Play in a gauge's gears would make its pointer wander. A light spring on the pointer shaft must keep the teeth pressed to one side.

- Inner end: soldered to a brass collet, 5.5 mm in diameter, on the shaft.
- Outer end: held by a fixed column 16.8 mm from the shaft's centre. The column has a groove 3.5 mm in diameter and 1 mm wide, level with the collet.
- The shaft turns 300 degrees from stop to stop.
- Torque: at least 0.03 N mm at zero, and no more than 0.2 N mm at the far stop, so as not to load the measuring tube.
- Turns must never touch, for friction between them would show in the reading.
- Room: 3.7 mm of height between a plate and the pinion, and 14 mm of radius except towards the column.
- In silicone oil, -20 to +60 °C; 20,000 a year.

A flat spiral fits the low space and turns through 300 degrees at a low torque. I use phosphor bronze, which springs well and takes solder at both ends.

The wire is 0.1 x 0.8 mm and about 287 mm long up to its eye. Its stiffness is 110,000 × 0.8 × 0.1³ / 12 / 287 = 0.026 N mm per radian. Coiled 90 degrees tighter than it sits, it gives 0.04 N mm at zero and 0.17 N mm at the far stop. The highest bending stress is then 6 × 0.17 / (0.8 × 0.1²) = 130 MPa, which is mild for this metal.

The spiral is made of half turns, each 0.45 mm larger in radius than the last, which is simple to coil. Neighbouring turns lie 0.8 mm apart, face to face. It is fitted so that it opens as the pointer rises, which keeps the turns from closing on each other.

After seven turns and a last arc, a straight tail runs to the column. It ends in an eye of 300 degrees that springs into the groove and stays there for soldering.

CAD program (OpenSCAD, mm):

```openscad
// Hairspring. It opens as the pointer rises, so that its turns stay apart.

$fn = 180;

function polar(radius, angle) = radius * [cos(angle), sin(angle)];
function bearing(way) = atan2(way.y, way.x);

MODULE = 0.3;
PINION_TEETH = 16;
WHEEL_TEETH = 154;
SECTOR_TEETH = 17;
RATIO = WHEEL_TEETH / PINION_TEETH;
TRAVEL = 300;  // the pointer's travel from zero stop to overload stop
SWING = TRAVEL / RATIO;
FAN = 180 * SECTOR_TEETH / WHEEL_TEETH;
ARBOR_ANGLE = 225;
ARBOR_AT = polar(MODULE * (PINION_TEETH + WHEEL_TEETH) / 2, ARBOR_ANGLE);
COLUMN_D = 4;
COLUMN_REACH = 20;
COLUMN_SPREAD = SWING / 2 + FAN + asin(COLUMN_D / 2 / COLUMN_REACH);  // the columns are the sector's stops
COLUMNS = [for (side = [-1, 1]) ARBOR_AT + polar(COLUMN_REACH, ARBOR_ANGLE - 180 + side * COLUMN_SPREAD)];
COLLET_D = 5.5;
SOLDER_GAP = 0.02;
HAIR_T = 0.1;
HAIR_W = 0.8;
HAIR_STEP = 0.45;
HAIR_HALF_TURNS = 14;
HAIR_EYE = 300;
GROOVE_D = 3.5;

radii = [for (k = [0:HAIR_HALF_TURNS]) (COLLET_D + HAIR_T) / 2 + SOLDER_GAP + k * HAIR_STEP];
eye_r = (GROOVE_D + HAIR_T) / 2;
span = COLUMNS[1];
drop = radii[HAIR_HALF_TURNS] - eye_r;  // after an even count of half turns the arc is centred on the shaft
last = (asin(drop / norm(span)) - bearing(span) - 90 + 720) % 360;

// Points of a clockwise arc, both ends included
function arc(at, radius, start, angle) =
    let (n = ceil($fn * angle / 360))
    [for (i = [0:n]) at + polar(radius, start - angle * i / n)];

// One side of the hair, from the collet to the eye round the second column;
// the straight tail joins the last two arcs
function hairspring_path(side) = concat(
    [for (k = [0:HAIR_HALF_TURNS - 1], i = [0:$fn / 2 - 1])
        [k % 2 * HAIR_STEP, 0] + polar(radii[k] + side, -180 * (k % 2) - 360 * i / $fn)],
    arc([0, 0], radii[HAIR_HALF_TURNS] + side, 0, last),
    arc(span, eye_r + side, -last, HAIR_EYE)
);

module hairspring() {
    outer = hairspring_path(HAIR_T / 2);
    inner = hairspring_path(-HAIR_T / 2);
    linear_extrude(height = HAIR_W, center = true)
        polygon(concat(outer, [for (i = [len(inner) - 1:-1:0]) inner[i]]));
}

hairspring();
```
